An accumulator fires the fast shot of our die casting machine. We need the block between it and the shot block below. Origin: on the accumulator's upright axis, in the shot block's top. x runs rearward, y to the far side; mm.

- Accumulator: foot at z = 186, 220 square, with a neck 60 across and 10 long; four M16 screws at x and y ±92.
- Shot block: M16 threads at x -83 and 97, y ±132. Ways (x, y, diameter): fast shot -23, -85, 40, above a loose insert valve 56 across; slow shot -18, 106, 16; charging 15, 106, 12; tank 50, -102, 8; hand drain 7, -30, 5. Three more, at 19, 0, at 62, 103 and at 62, -128, must be kept closed. The O-rings round all eight lie in recesses in the shot block's top, and need a plain face above them.
- Valves: ISO 7368 size 40 cartridge from -y; charging check valve G3/4 and electric drain valve G1/4 from +y.
- A support plate stands at x = -113.

The fast shot takes 38 l/s at 140 bar. Build rate: 60 a year.

Five oil ways and three valves have to meet under one accumulator, so I use a solid block of C45, 235 x 300 x 186 mm, milled, bored and drilled.

The fast shot decides the layout. Its 40 mm way carries 38 l/s through 1,257 mm², which is 30 m/s, so every extra bend would cost pressure. The cartridge therefore lies right under the accumulator. Oil drops through a 45 mm way into the cavity's end, and leaves at its side straight down to the shot block. There the 40 mm way overlaps the 56 mm insert valve by 8 mm all round and keeps it in.

The slow shot's gallery and the charging valve open into the same 45 mm way. Cross drillings are closed with screw plugs.

The four holding screws are sunk 44 mm, so that M16x170 screws reach 28 mm into the shot block. The solid block weighs 2.35 x 3.0 x 1.86 dm x 7.85 = 103 kg, hence two M12 threads on top for eye bolts.

The model, in CadQuery:

```python
"""Fast valve block."""

from math import ceil, radians, tan
import cadquery as cq


def pairs(u, v):
    """The four places at plus and minus u, v."""
    return [(a * u, b * v) for a in (-1, 1) for b in (-1, 1)]


def grid(us, vs):
    return [(u, v) for u in us for v in vs]


EYE_BOLT, EYE_BOLT_DEPTH = 12, 26  # tapped for DIN 580, to lift blocks of up to 340 kg
CLEAR = {16: 17.5}  # ISO 273
CAP_HEAD = {16: 24}
PIPE = {"G1/4": (13.16, 1.337, 12), "G1/2": (20.96, 1.814, 14), "G3/4": (26.44, 1.814, 16)}  # ISO 228: diameter, pitch, stud
CAVITY = {"G1/4": (11, 36, 6), "G3/4": (23, 58, 16)}  # for screw-in valves: the side room, its depth, the seat
NECK_RING = (62, 3)  # O-ring: bore, cord
SUPPORT_T = 130
BLOCK_X = (SUPPORT_T, 368)
BLOCK_Y = 150
BLOCK_Z = (-100, 165)
VALVE_Z = (BLOCK_Z[1], 351)
FAST = dict(x=243, foot=VALVE_Z[1], screws=pairs(92, 92), m=16, screw=60, way=45)
FOOT_T = 25
NECK_D = 60
NECK_L = 10
VALVE_SINK = 44
VALVE_SCREWS, CARTRIDGE_Z, CARTRIDGE_SCREWS, CARTRIDGE_PILOTS = grid((-83, 97), (-132, 132)), 255, pairs(42.5, 42.5), 50  # ISO 7368, size 40
FAST_NEEDLE = (7, 50)
FEED_X = -23
FEED_Y = -85
SLOW_VALVE_AT = (-18, 70)
CHARGING_X = 15
SLOW_GALLERY_Z = 288
FAST_RISERS = {"dump": ((FAST_NEEDLE[0], -30), 5), "tank": ((CARTRIDGE_PILOTS, -102), 8),
               "supply": ((CHARGING_X, 106), 12), "slow": ((SLOW_VALVE_AT[0], 106), 16)}
FAST_VALVE_PLUGS = [("X", BLOCK_X[1] - FAST["x"], "G1/4", (-12, CARTRIDGE_Z), -CARTRIDGE_PILOTS - 5, 8), ("Y", BLOCK_Y, "G1/2", (SLOW_VALVE_AT[0], SLOW_GALLERY_Z), 0, 18),
                    ("X", BLOCK_X[1] - FAST["x"], "G1/4", (116, SLOW_GALLERY_Z), SLOW_VALVE_AT[0], 5)]
CENTRE = [(0, 0)]


def square_to(axis, level):
    plane, origin = {"X": ("YZ", (level, 0, 0)), "Y": ("XZ", (0, level, 0)), "Z": ("XY", (0, 0, level))}[axis]
    return cq.Workplane(plane, origin=origin)


def holes(body, axis, d, a, b, places=CENTRE):
    """Drills along the axis from a to b."""
    length = a - b if axis == "Y" else b - a  # the XZ plane faces -Y
    return body.cut(square_to(axis, a).pushPoints(places).circle(d / 2).extrude(length))


def port_depth(thread):
    """The stud's length, and three pitches for the tap's lead and its chips."""
    _, pitch, stud = PIPE[thread]
    return stud + ceil(6 * pitch) / 2


def port(body, axis, thread, face, end, places, d):
    """An ISO 228 port in the face, drilled on to the end."""
    body = holes(body, axis, PIPE[thread][0], face, face + port_depth(thread) * (1 if end > face else -1), places)
    return holes(body, axis, d, face, end, places)


def drill_point(body, way, d, end):
    """The cone beyond the end of a drilling that stops in another."""
    return body.cut(cq.Workplane(obj=cq.Solid.makeCone(d / 2, 0, d / 2 / tan(radians(59)), cq.Vector(*end), cq.Vector(*way))))


def cavity(body, axis, thread, face, end, places):
    """For a screw-in valve: a port, the room of its side way, and the seat of its nose, drilled on to the end."""
    room, depth, seat = CAVITY[thread]
    body = port(body, axis, thread, face, end, places, seat)
    return holes(body, axis, room, face, face + depth * (1 if end > face else -1), places)


def neck_seat(body, row, end):
    """Takes an accumulator's foot, and leads its oil down to the valve."""
    foot = row["foot"]
    bore, cord = NECK_RING
    body = holes(body, "Z", NECK_D, foot, foot - NECK_L - 1)
    body = holes(body, "Z", row["way"], foot, end)
    body = holes(body, "Z", bore + 2 * cord, foot, foot - 0.8 * cord)  # squeezes the O-ring by a fifth
    return holes(body, "Z", row["m"], foot, foot + FOOT_T - row["screw"] - 7, row["screws"])


def make_fast_valve_block():
    """Origin: on the accumulator's axis, 165 below the shot block's top, so z is 165 more than in the brief."""
    (low, top), z = VALVE_Z, CARTRIDGE_Z
    left, right = BLOCK_X[0] + 3 - FAST["x"], BLOCK_X[1] - FAST["x"]
    body = (
        cq.Workplane("XY", origin=(left, -BLOCK_Y, low))
        .box(right - left, 2 * BLOCK_Y, top - low, centered=False)
        .edges("|Z")
        .fillet(4)
    )
    body = holes(body, "Z", CLEAR[16], top, low, VALVE_SCREWS)
    body = holes(body, "Z", CAP_HEAD[16] + 2, top, top - VALVE_SINK, VALVE_SCREWS)
    body = holes(body, "Z", EYE_BOLT, top, top - EYE_BOLT_DEPTH, grid([0], (20 - BLOCK_Y, BLOCK_Y - 20)))
    body = neck_seat(body, FAST, z - 22)

    for d, depth in ((75, 87), (55, 105), (40, BLOCK_Y)):  # cavity ISO 7368, size 40
        body = holes(body, "Y", d, -BLOCK_Y, depth - BLOCK_Y, [(0, z)])
    body = holes(body, "Y", 20, -BLOCK_Y, 36 - BLOCK_Y, [(u, v + z) for u, v in CARTRIDGE_SCREWS])
    body = holes(body, "Y", 6, -BLOCK_Y, -12, [(-CARTRIDGE_PILOTS, z)])  # X, from the accumulator
    body = holes(body, "Y", 6, -BLOCK_Y, FAST_RISERS["tank"][0][1], [(CARTRIDGE_PILOTS, z)])  # Y, to the tank

    body = holes(body, "Z", 40, low, z, [(FEED_X, FEED_Y)])
    for name, end in (("dump", z), ("supply", z), ("tank", SLOW_GALLERY_Z), ("slow", SLOW_GALLERY_Z)):
        at, d = FAST_RISERS[name]
        body = holes(body, "Z", d, low, end + 5, [at])

    body = cavity(body, "Y", "G3/4", BLOCK_Y, 0, [(CHARGING_X, z)])  # the charging check valve
    body = cavity(body, "Y", "G1/4", BLOCK_Y, FAST_RISERS["tank"][0][1] - 2, [(CARTRIDGE_PILOTS, SLOW_GALLERY_Z)])  # the dump valve
    for axis, face, thread, at, end, d in FAST_VALVE_PLUGS:
        body = port(body, axis, thread, face, end, [at], d)

    body = drill_point(body, (0, -1, 0), 18, (SLOW_VALVE_AT[0], 0, SLOW_GALLERY_Z))
    body = drill_point(body, (0, -1, 0), CAVITY["G3/4"][2], (CHARGING_X, 0, z))
    at, d = FAST_RISERS["slow"]
    return drill_point(body, (0, 0, 1), d, (*at, SLOW_GALLERY_Z + 5))


result = make_fast_valve_block()
```
